Two flat sides, 20 mm apart, form the nose cage of a camera quadcopter. 800 a year.

Coordinates are x forward from the craft's centre and z up from the ground.
- Lower deck: top face z 8.5, 3 mm thick, slotted for a tab from x 27 to 33.
- Upper deck: z 21.5 to 23.5, front edge x 28.7, slotted for a tab from x 21 to 25.5. It is fitted after the cage, from above and behind, and moves forward over the tab before dropping.
- M3 cross members at (30, 12.5), (30, 31), (70, 15) and (51.9, 38.6). The first is a block screwed to the lower deck, and holds the cage down.
- Action camera pivot: M3 at (23.8, 38.5). A bar on each side's outer face, screwed on at (51.9, 38.6), holds the camera's tilt.
- Pilot camera: M2 pivot at (58, 24.5), tilted by hand.

In hard flight the action camera puts 13 N on the pair. In a crash the nose takes 150 N from ahead. Grit and dew are normal.

A nose blow sets the material. Half of 150 N on one lower tab, bearing over the 2 x 2.5 mm that its rounded corners leave flat, is 15 MPa, and the rest of the side must not bend for good. I choose 7075-T6 sheet, 2 mm thick, routed, tumbled and anodised against the damp.

The outline is a belt drawn round the screw positions, with a 4 mm radius at the nose and the action camera's pivot. A window in the middle saves mass.

The lower tab is a plain 6 mm tongue. The upper one stands inside a notch that is open to the rear and reaches z 25.9, so the 2 mm deck can pass over the tab's 23.4 mm top and drop in front of it. Round reliefs of 1.1 mm radius clear the corners beside the tabs, so the lower edge seats flat on its deck. The upper deck stays 0.4 mm clear of the edge below it.

M3 holes are 3.2 mm and M2 holes 2.2 mm. Two spare pilot camera holes lie behind the first.

The model, in build123d:

```python
"""Cage side. Drawn flat: x is the frame's x, y the frame's z."""

from math import acos, atan2, cos, degrees, hypot, radians, sin
from build123d import *

M3_CLEAR = 3.2
M2_CLEAR = 2.2
BOTTOM_T = 3
TOP_T = 2
ARM_T = 5
SPACER_T = 4
BOTTOM_Z = 5.5
DECK_Z = BOTTOM_Z + BOTTOM_T
DECK_H = ARM_T + 2 * SPACER_T
TOP_Z = DECK_Z + DECK_H
ROOF_Z = TOP_Z + TOP_T
CAGE_T = 2
CAGE_REAR_X = 21
LOWER_TAB, UPPER_TAB, TAB_PLAY, TOP_NOSE_X = (27, 33), (CAGE_REAR_X, 25.5), 0.2, 28.7  # a tab in each deck, from x to x
LOWER_POST, UPPER_POST, SLEEVE_PIVOT = (30, 12.5), (30, 31), (23.8, 38.5)  # x, z of the cross members
PILOT_PIVOT, SPARE_PIVOTS_X, PILOT_STOP_REACH = (58, 24.5), (49.7, 53), 12
STANDOFF_D = 5
PILOT_RANGE = (0, 75)
PILOT_LENS_D = 14


def polar(r, angle, about=(0, 0)):
    return about[0] + r * cos(radians(angle)), about[1] + r * sin(radians(angle))


def belt(*circles):
    """The face inside a belt laid anticlockwise round circles (x, y, r); it passes inside those with a negative r."""
    pairs = list(zip(circles, circles[1:] + circles[:1]))
    normals = [degrees(atan2(b[1] - a[1], b[0] - a[0]) - acos((a[2] - b[2]) / hypot(b[0] - a[0], b[1] - a[1]))) for a, b in pairs]
    edges = []
    for (a, b), before, after in zip(pairs, normals[-1:] + normals, normals):
        turn = (after - before) % 360 if a[2] > 0 else -((before - after) % 360)
        edges.append(Edge.make_three_point_arc(*(polar(a[2], before + turn * f, a) for f in (0, 0.5, 1))))
        edges.append(Edge.make_line(polar(a[2], after, a), polar(b[2], after, b)))
    return Face(Wire(edges))


NOSE_POST, BAR_FOOT = (  # the pilot camera's lens meets these two standoffs at the ends of its tilt
    polar((PILOT_LENS_D + STANDOFF_D) / 2, tilt + turn, polar(PILOT_STOP_REACH, tilt, PILOT_PIVOT)) for tilt, turn in zip(PILOT_RANGE, (-90, 90)))
CAGE_POSTS = (LOWER_POST, UPPER_POST, NOSE_POST)

relief = 1.1
notch_top, notch_end, ledge = ROOF_Z + TOP_T + 0.4, TOP_NOSE_X + relief, TOP_Z - 2 * TAB_PLAY
with BuildPart() as side:
    with BuildSketch():
        add(belt(
            (CAGE_REAR_X + 0.5, DECK_Z + 0.5, 0.5), (NOSE_POST[0] - 4, DECK_Z + 3, 3), (*NOSE_POST, 4), (65, 31, 4), (*BAR_FOOT, 3.4),
            (42, 40.5, -5), (SLEEVE_PIVOT[0] + 7.1, SLEEVE_PIVOT[1], -3), (*SLEEVE_PIVOT, 4), (CAGE_REAR_X - 8, 28, -8)))
        add(belt((39.3, 13, 2), (60, 13, 2), (60, 16.7, 2), (48, 21.7, -3), (42, 21, 2), (39.3, 21, 2)), mode=Mode.SUBTRACT)
        with Locations((sum(LOWER_TAB) / 2, DECK_Z)):
            RectangleRounded(LOWER_TAB[1] - LOWER_TAB[0], 2 * (BOTTOM_T - 0.1), 0.4)
        with Locations((LOWER_TAB[0] - relief, DECK_Z), (LOWER_TAB[1] + relief, DECK_Z), (UPPER_TAB[1] + relief, ledge)):
            Circle(relief, mode=Mode.SUBTRACT)
        with BuildLine():  # the top plate passes in over the upper tab and drops in front of it
            jaw = FilletPolyline((CAGE_REAR_X, notch_top), (notch_end, notch_top), (notch_end, ledge), (UPPER_TAB[1], ledge), radius=relief)
            Polyline(jaw @ 1, (UPPER_TAB[1], ROOF_Z - 0.1), (CAGE_REAR_X, ROOF_Z - 0.1), jaw @ 0)
        make_face(mode=Mode.SUBTRACT)
        with Locations([*CAGE_POSTS, SLEEVE_PIVOT, BAR_FOOT]):
            Circle(M3_CLEAR / 2, mode=Mode.SUBTRACT)
        with Locations(PILOT_PIVOT, *((x, PILOT_PIVOT[1]) for x in SPARE_PIVOTS_X)):
            Circle(M2_CLEAR / 2, mode=Mode.SUBTRACT)
    extrude(amount=CAGE_T)

result = side.part
```
